- Closes the belt drive on the flat side of a robot's forearm against dust and oil mist. The same piece must fit the left and the right side.
- Datum: the wrist axis on the flat; x runs back toward the elbow.
- Under it: pulleys 43 across at x = 0 and at x = 165 or 240, with screw heads up to 19.7 mm above the flat; a motor plate 98 × 74 round the rear pulley.
- Round the wrist axis the flat has a recess of 56 mm radius, which the seal must go round.
- M4 threads in the forearm: at x = 62, 150 and 238, each at ±54.5; at (328, 0); and at 63 mm radius, at 120°, 180° and 240°.
- A foam gasket, 1 mm thick when squeezed, lies between.
- It is taken off for belt service and must not loosen.
- 1,600 a year.

I mould it in PC-ABS with 2.5 mm walls. The outline is the same above and below its centre line, so one mould serves both sides.

Its height is 22.5. On the gasket, the roof's inside stands 21 mm above the flat, 1.3 over the highest screw head. The nose has a radius of 61, which leaves 5 mm of flat outside the recess for the seal. The threads there lie at 63, beyond that edge, so three flat ears reach out to them. The rear end narrows to a radius of 34.

All ten screws stand in wells that are open to the outside and widen by 1° a side upward. A screwdriver reaches them straight, and the mould needs no slides. Each seat has a 5.92 mm hole for a pressed-in 6 mm metal sleeve. The screws then clamp metal and stay tight, where bare plastic would creep. The part is gated on its long edge between two screws.

The part in CadQuery (millimetres):

```python
"""Side cover. Its origin lies on the wrist axis, on top of the squeezed gasket, 1 mm above the flat."""

import math
import cadquery as cq

DRAFT = 1.5
WELL_DRAFT = 1
GASKET = 1


def polar(r, angle):
    return r * math.cos(math.radians(angle)), r * math.sin(math.radians(angle))


def hull(*circles):
    """The outline drawn tight round circles (x, y, radius), given anticlockwise."""
    ways = []
    for (x0, y0, r0), (x1, y1, r1) in zip(circles, circles[1:] + circles[:1]):
        ways.append(math.degrees(math.atan2(y1 - y0, x1 - x0) - math.acos((r0 - r1) / math.hypot(x1 - x0, y1 - y0))))
    spot = lambda c, a: cq.Vector(c[0], c[1]) + cq.Vector(*polar(c[2], a))
    edges = []
    for k, c in enumerate(circles):
        a, b = ways[k - 1], ways[k]
        edges.append(cq.Edge.makeThreePointArc(spot(c, a), spot(c, a + (b - a) % 360 / 2), spot(c, b)))
        edges.append(cq.Edge.makeLine(spot(c, b), spot(circles[(k + 1) % len(circles)], b)))
    return cq.Wire.assembleEdges(edges)


def raised(wire, z):
    return wire.moved(cq.Location(cq.Vector(0, 0, z)))


EAR_R, EAR, EAR_ANGLES = 63, 11, (120, 180, 240)  # ears hold the cover's nose down, outside the recess round the wrist axis: distance from the axis, width
NOSE_SCREWS, EDGE_SCREWS = [polar(EAR_R, a) for a in EAR_ANGLES], [(back, z) for back in (62, 150, 238) for z in (-54.5, 54.5)] + [(328, 0)]
SIDE_COVER_SCREWS = NOSE_SCREWS + EDGE_SCREWS
COVER_WALL, SCALLOP = 2.5, 4.8
SCALLOP_ROOT, SCALLOP_FLOOR = 1.5, 1  # radii of a screw's well: where it meets the shell inside, and round its seat
LIMITER = (4.4, 6, COVER_WALL + GASKET)
LIMITER_GRIP = 0.08
SIDE_COVER_HEIGHT, SIDE_COVER = 22.5, ((0, 61), (262, 61), (304, 34))  # circles of its outline: distance behind the wrist axis, radius


def radially(p):
    return cq.Vector(*p).normalized()


def from_centre_line(p):
    return cq.Vector(0, math.copysign(1, p[1])) if p in EDGE_SCREWS[:-1] else radially(p)


def scallops(grow, low, height):
    """Open wells down to the screws' seats; grown by the wall, the steel that they keep out of the room."""
    flare = height * math.tan(math.radians(WELL_DRAFT))
    wells = []
    for p in SIDE_COVER_SCREWS:
        reach = cq.Vector(*p) + from_centre_line(p) * 16
        rows = []
        for z, r in ((low, SCALLOP + grow), (low + height, SCALLOP + grow + flare)):
            rows.append(raised(hull((*p, r), (reach.x, reach.y, r + 2)), z))
        wells.append(cq.Solid.makeLoft(rows, True))
    return cq.Compound.makeCompound(wells)


def side_cover_outline(inset, shorten=0):
    (x0, r0), (x1, r1), (x2, r2) = SIDE_COVER
    middle = (x1 - 0.6 * shorten, 0, r1 - inset)
    return hull((x0, 0, r0 - inset), middle, (x2 - shorten, 0, r2 - inset), middle)


def shape(wall):
    height, rows = SIDE_COVER_HEIGHT - wall, []
    for angle in (0, 12, 24, 36, 48, 60, 72, 84):
        rise = math.sin(math.radians(angle)) / math.sin(math.radians(84))
        z = rise * height - (not angle) * bool(wall)
        inset = wall + 2 * rise + (13 - wall) * (1 - math.cos(math.radians(angle)))
        rows.append(raised(side_cover_outline(inset, 22 * rise), z))
    return cq.Solid.makeLoft(rows)


# the outside: shell and ears, less the screws' wells
ear = (
    cq.Workplane("XY", origin=(EAR_R - EAR / 2, 0, 0))
    .placeSketch(cq.Sketch().rect(2 * EAR, EAR).vertices().fillet(EAR / 2 - 0.5))
    .extrude(COVER_WALL, taper=DRAFT)
)
outside = cq.Workplane(obj=shape(0))
for a in EAR_ANGLES:
    outside = outside.union(ear.rotate((0, 0, 0), (0, 0, 1), a))

wells = cq.Workplane(obj=scallops(0, COVER_WALL, SIDE_COVER_HEIGHT)).edges("<Z").fillet(SCALLOP_FLOOR)
outside = outside.cut(wells)

# the room inside, rounded where the wells' walls meet the shell
inner = shape(COVER_WALL)
steel = scallops(COVER_WALL, -2, SIDE_COVER_HEIGHT + 4)
skin = inner.Shells()[0]


def at_root(edge):
    middle = cq.Vertex.makeVertex(*edge.positionAt(0.5).toTuple())
    return edge.BoundingBox().zmax > 0 and middle.distance(skin) < 0.01 and middle.distance(steel) < 0.01


room = cq.Workplane(obj=inner).cut(steel).edges().filter(at_root).fillet(SCALLOP_ROOT)

pins = (
    cq.Workplane("XY", origin=(0, 0, -1))
    .pushPoints(SIDE_COVER_SCREWS)
    .circle((LIMITER[1] - LIMITER_GRIP) / 2)
    .extrude(COVER_WALL + 1.5)
)

result = outside.cut(room).cut(pins)
```
